- A round, lit ear on each side of a robot's head. Visitors may knock it.
- Datum: the ear's axis, pointing outward, and its inner end.
- Head opening: 84.3 mm round in a curved wall 2.2 mm thick. The opening's outer edge lies about 5 to 10 mm above the datum, depending on the place. Its front half is cut in the face shell, to which the ear is glued, and its rear half in the rear head shell, which comes off for service.
- A flat ring of tinted acrylic, 58 mm outside, 44 mm inside and 2 mm thick, lies flush in the outer face and glows nearly all round.
- A light board, 24 x 68 mm with holes 58 mm apart, sits behind it and is fitted from inside with two 2.2 mm thread-forming screws. The light needs several millimetres to spread.
- Needed: 200 a year.

The head's wall is curved, so its opening meets the ear at varying heights. A straight rim, 84 mm across and 16 mm high, covers all of them and leaves 0.15 mm all round: for adhesive in the face shell, and as play in the rear head shell, which stays unglued.

Above the rim the ear steps in and tapers to a face 25 mm up. It is a cup: walls 2 to 3 mm thick and a 4 mm face. The face carries a groove 2 mm deep for the acrylic ring, and four arc slots of 70° under the ring let the light through. The bridges between the slots hold the middle of the face. With its round ends each slot covers 77°, which leaves four bridges of 13°, or 6 mm along the ring, so 85% of the ring gets light from below and it glows nearly all round. Two slots of 110° would leave bridges of 63°, or 28 mm, and a third of the ring would get no light from below. The slots have their middles at 45°, 135°, 225° and 315°, so they stay clear of the posts.

Two posts, 8 mm long, hang from the face and carry the light board, so the light spreads over that distance. Their 1.7 mm holes take the screws directly.

Powder-printed PA12 forms posts, groove and slots in one piece without supports, and it is tough enough for knocks. It is sanded and painted.

The model, in CadQuery:

```python
"""Ear."""

import math

import cadquery as cq

PILOT = {2.2: 1.7, 2.9: 2.3}  # for thread-forming screws
LIGHT_HOLES = [(0, 29), (0, -29)]
EAR_R = 42
EAR_H = 25
EAR_RING = (29, 22)
THIN_LENS = 2


def arc_slot(radius, middle, arc, width):
    def at(r, angle):
        return r * math.cos(math.radians(angle)), r * math.sin(math.radians(angle))

    start, end = middle - arc / 2, middle + arc / 2
    far, near = radius + width / 2, radius - width / 2
    return (
        cq.Workplane("XY")
        .moveTo(*at(far, start))
        .threePointArc(at(far, middle), at(far, end))
        .tangentArcPoint(at(near, end), relative=False)
        .threePointArc(at(near, middle), at(near, start))
        .tangentArcPoint(at(far, start), relative=False)
        .close()
    )


outer, inner = EAR_RING
ear = (
    cq.Workplane("XZ")
    .polyline([
        (EAR_R - 2, 0), (EAR_R, 0), (EAR_R, 16), (EAR_R - 3, 17), (EAR_R - 5, EAR_H), (0, EAR_H),
        (0, EAR_H - 4), (EAR_R - 7, EAR_H - 4), (EAR_R - 5, 15), (EAR_R - 2, 13)])
    .close()
    .revolve(360, (0, 0, 0), (0, 1, 0))
)
ear = ear.faces(">Z").edges().fillet(3)
ear = ear.edges(cq.selectors.NearestToPointSelector((0, 0, 16))).fillet(2)

# groove for the light ring
ear = ear.cut(
    cq.Workplane("XY").workplane(offset=EAR_H)
    .circle(outer + 0.3).circle(inner - 0.3).extrude(-THIN_LENS)
)
for middle in (45, 135, 225, 315):  # narrow bridges, two of them at the posts
    ear = ear.cut(arc_slot((outer + inner) / 2, middle, 70, 3).extrude(EAR_H))

ear = ear.union(
    cq.Workplane("XY").workplane(offset=EAR_H - 4)
    .pushPoints(LIGHT_HOLES).circle(5.5 / 2).extrude(-8)
)
ear = ear.cut(
    cq.Workplane("XY").workplane(offset=EAR_H - 12)
    .pushPoints(LIGHT_HOLES).circle(PILOT[2.2] / 2).extrude(7)
)

result = ear
```
